A non-return flap for the outlet of a pool cleaner's pump: the jet, about 3 N, must swing it up out of the way, as far as 90 degrees, and when the other pump runs, suction must pull it shut. It hangs on a fixed 2.5 mm pin between cheeks 32.8 mm apart, in a recess with 3.5 mm of room behind and below the pin's axis, open above. Behind the recess, from 3.6 to 5.7 mm back from the axis and 1.4 mm above it, lies a ledge on which the flap must stop at about 90 degrees. The seat is a flat face parallel to the pin, 3.4 mm outside its axis, sloping outward by 20 degrees from upright. Three slots 30 mm wide open in it, from 7 to 34.2 mm down the slope. Sun and chlorinated water; 100,000 a year.

Nothing but water moves this flap, so it must be light and free. I mould it in ASA, which stands the sun and is hardly heavier than water, so suction does most of the closing.

The plate is 32 mm wide, 0.4 mm clear of each cheek, and 2.2 mm thick. It reaches 34.5 mm below the pin. That laps the slots by 1 mm at the sides but only 0.3 mm at the foot, so a little leakage there has to be measured.

The plate lies 3.4 mm off the pin's axis to rest flat on the seat, and a knuckle of 2.7 mm radius joins it to the pin along the full width, inside the 3.5 mm of room. Its hole is about 2.9 mm, loose enough for grit to wash through. Two mould pins form it from the ends and meet in the middle, so each tapers over only half the length. Two short tabs stand above the knuckle's ends. They land on the ledge just past 90 degrees, so the jet can't throw the flap right over.

The part in OpenSCAD (millimetres):

```openscad
// Jet flap. About its pin: x along the pin, y up along the plate, z outward.

$fn = 96;

DRAFT = 0.75;
HINGE_PIN_D = 2.5;
FLAP_W = 32;
FLAP_L = 34.5;
FLAP_T = 2.2;
FLAP_OFFSET = 3.4;
TAB_W = 6;
KNUCKLE_R = 2.7;

half = FLAP_W / 2;
tab = FLAP_W / 2 - TAB_W;
inner_r = 0.01;  // inner corners of the plate, at its underside
eps = 0.002;     // overlap of the knuckle and the plate

// Plate corners, counterclockwise: x, y, radius (negative for an inner corner),
// and the directions that the edges before and after it face.
plate_corners = [
    [-half, -FLAP_L, 2, 180, 270],
    [half, -FLAP_L, 2, 270, 360],
    [half, 5, 1, 0, 90],
    [tab, 5, 1, 90, 180],
    [tab, 1.5, -inner_r, 180, 90],
    [-tab, 1.5, -inner_r, 90, 0],
    [-tab, 5, 1, 0, 90],
    [-half, 5, 1, 90, 180]
];

function dir(a) = [cos(a), sin(a)];

// The plate's outline at height z, moved in by inset.
function outline(inset, z) = [
    for (c = plate_corners)
        let (
            centre = [c[0], c[1]] - c[2] * (dir(c[3]) + dir(c[4])),
            n = c[2] < 0 ? 4 : $fn / 4
        )
            for (i = [0:n])
                let (p = centre + (c[2] - inset) * dir(c[3] + (c[4] - c[3]) * i / n))
                    [p[0], p[1], z]
];

module plate(taper = 2) {
    bottom = outline(0, FLAP_OFFSET);
    top = outline(FLAP_T * tan(taper), FLAP_OFFSET + FLAP_T);
    n = len(bottom);
    polyhedron(
        points = concat(bottom, top),
        faces = concat(
            [[for (i = [0:n - 1]) i]],
            [[for (i = [0:n - 1]) 2 * n - 1 - i]],
            [for (i = [0:n - 1]) [i, n + i, n + (i + 1) % n]],
            [for (i = [0:n - 1]) [i, n + (i + 1) % n, (i + 1) % n]]
        ),
        convexity = 4
    );
}

// Half the knuckle's length at height z; its ends are drafted.
function knuckle_end(z) = half - 0.05 - (FLAP_OFFSET - z) * tan(DRAFT);

module knuckle() {
    intersection() {
        rotate([90, 0, 90])
            linear_extrude(height = FLAP_W + 2, center = true)
                polygon(concat(
                    [[-KNUCKLE_R - 0.1, FLAP_OFFSET + eps]],
                    [for (i = [0:$fn / 2]) KNUCKLE_R * dir(180 + i * 360 / $fn)],
                    [[KNUCKLE_R + 0.1, FLAP_OFFSET + eps]]
                ));
        rotate([90, 0, 0])
            linear_extrude(height = 10, center = true)
                polygon([
                    [-knuckle_end(-4), -4],
                    [knuckle_end(-4), -4],
                    [knuckle_end(FLAP_OFFSET + 1), FLAP_OFFSET + 1],
                    [-knuckle_end(FLAP_OFFSET + 1), FLAP_OFFSET + 1]
                ]);
    }
}

// A hole from each end with a lead-in at its mouth; it is d across half-way down.
module knuckle_holes(d = HINGE_PIN_D + 0.38, lead = 0.2, draft = 0.55) {
    taper = half / 2 * tan(draft);
    rotate([0, 90, 0])
        rotate_extrude()
            polygon([
                [0, -half],
                [d / 2 + taper + lead, -half],
                [d / 2 + taper, -half + lead],
                [d / 2 - taper, 0],
                [d / 2 + taper, half - lead],
                [d / 2 + taper + lead, half],
                [0, half]
            ]);
}

difference() {
    union() {
        plate();
        knuckle();
    }
    knuckle_holes();
}
```
